Joins a tripod's crank shaft to its hand grip, and folds away. Datum: where the shaft's axis meets the 2 mm cross pin, x outward along the shaft.
- Shaft: 5 mm diameter, ending at x = 3.2. The cross pin is 10 mm long and fixed in the shaft.
- A 10 mm washer at x = −5 presses on the arm with 210 N. The arm must swing 180° about the pin, stop at both ends and stay there.
- Grip: turns on a steel pin of 4 mm, knurled where it sits in the arm, parallel to the shaft and 49 mm from it, which needs a firm seat. The grip's inner end lies at x = 24.8.
- Each turn must clear the tripod: hinges reach x = 0 at 23 mm from the shaft's axis, leg fittings x = 8 at 36 mm, legs x = 10 at 49 mm.
- A hand may force the grip with 50 N.
- 50,000 a year, outdoors.

The legs stand in the way of a straight arm, so this one starts beside the washer and steps outward to x = 18 to 24.5 at the grip. It is injection moulded in PA6-GF30, 8 mm thick. Recesses on both sides leave a 3.4 mm web inside 2 mm rims, which avoids a thick lump, and a rib crosses the recess near the root, where the arm twists.

The knuckle does the folding. Its underside is a half circle of 5 mm radius about the pin, so the washer stays equally pressed through the swing. Flats at both ends of the half circle stop it at 0° and 180°, and friction under the 210 N holds it there. A 5.2 mm slot lets the shaft's end pass.

That leaves two cheeks of 2.9 mm. At 50 N the torque is 2,450 N mm, about 320 N on each cheek. The pin bears on 2.4 × 2 mm, so this torque alone gives 67 MPa. The spring and the grip's overhang add to that, so it needs a test.

The grip's pin is pressed into a 3.97 mm hole, 6.5 mm long.

The model, in CadQuery:

```python
"""Crank arm. Offset to clear the legs, and recessed on both sides; a rib across the recess takes the twist at its root.

The cross pin lies at x = 40, z = 0, so x here is 40 more than in the brief; y runs along the pin and z along the arm.
"""

import cadquery as cq

DRAFT = 0.6
PIN_FIT = 0.015  # a side: how much smaller the grip pin's hole is than the pin, whose knurl sinks into it
CRANK_R, CRANK_W, CRANK_IN, CRANK_OUT = 49, 8, 35, 64.5
CRANK_WEB, CRANK_RIM, CRANK_RIB_Z = 3.4, 2, 11.5
CRANK_OUTLINE = [(CRANK_IN, 0), (42, 0), (42, 11.5), (60, 25), (CRANK_OUT, 39.5), (CRANK_OUT, 54),
                 (58, 54), (58, 40), (54.5, 29), (CRANK_IN, 15)]
KNUCKLE_R = 5
KNUCKLE_W = 11
KNUCKLE_TOP = 7
SLOT_W = 5.2
CRANK_PIN_D = 2
SHAFT_NOSE = 3.2
CRANK_PIN_X = CRANK_IN + KNUCKLE_R
GRIP_PIN_D = 4


def crank_slot():
    """The room in the crank's knuckle through which the shaft's nose swings as the crank folds."""
    pin = (CRANK_PIN_X, 0, 0)
    along = cq.Workplane("YZ", origin=pin).circle(SLOT_W / 2).extrude(KNUCKLE_R + 1, both=True)
    across = cq.Workplane("XZ", origin=pin).circle(SHAFT_NOSE + 0.9).extrude(SLOT_W / 2, both=True)
    below = cq.Workplane("YX", origin=pin).rect(SLOT_W, 2 * KNUCKLE_R + 2).extrude(30, taper=-2 * DRAFT)
    return along.union(across).union(below)


arm = (
    cq.Workplane("XZ")
    .polyline(CRANK_OUTLINE).close()
    .extrude(CRANK_W / 2, both=True)
    .edges("|Y and (not <Z)").fillet(1.5)
    .faces("<Y or >Y").edges("not <Z").chamfer(0.5)
)

recess = (
    cq.Workplane("XZ")
    .workplane(offset=CRANK_WEB / 2)
    .polyline(CRANK_OUTLINE).close()
    .offset2D(-CRANK_RIM, "intersection")
    .extrude(CRANK_W)
    .intersect(cq.Workplane().box(40, 4 * CRANK_W, 36).translate((50, 0, 25)))
    .cut(cq.Workplane().box(40, 4 * CRANK_W, CRANK_RIM).translate((50, 0, CRANK_RIB_Z)))
)
arm = arm.cut(recess).cut(recess.mirror("XZ"))

knuckle = (
    cq.Workplane("XZ", origin=(CRANK_PIN_X, 0, 0))
    .circle(KNUCKLE_R)
    .extrude(KNUCKLE_W / 2, both=True)
    .polyline([(-KNUCKLE_R, 0), (KNUCKLE_R, 0), (KNUCKLE_R, KNUCKLE_R - 1), (2, KNUCKLE_TOP), (-KNUCKLE_R, KNUCKLE_TOP)])
    .close()
    .extrude(KNUCKLE_W / 2, both=True)
)
crank_pin = (
    cq.Workplane("XZ", origin=(CRANK_PIN_X, 0, 0))
    .circle(CRANK_PIN_D / 2 + 0.05)
    .extrude(KNUCKLE_W / 2, both=True)
)
grip_pin = (
    cq.Workplane("YZ", origin=(CRANK_IN, 0, CRANK_R))
    .circle(GRIP_PIN_D / 2 - PIN_FIT)
    .extrude(CRANK_OUT - CRANK_IN)
)

result = arm.union(knuckle).cut(crank_slot()).cut(crank_pin).cut(grip_pin)
```
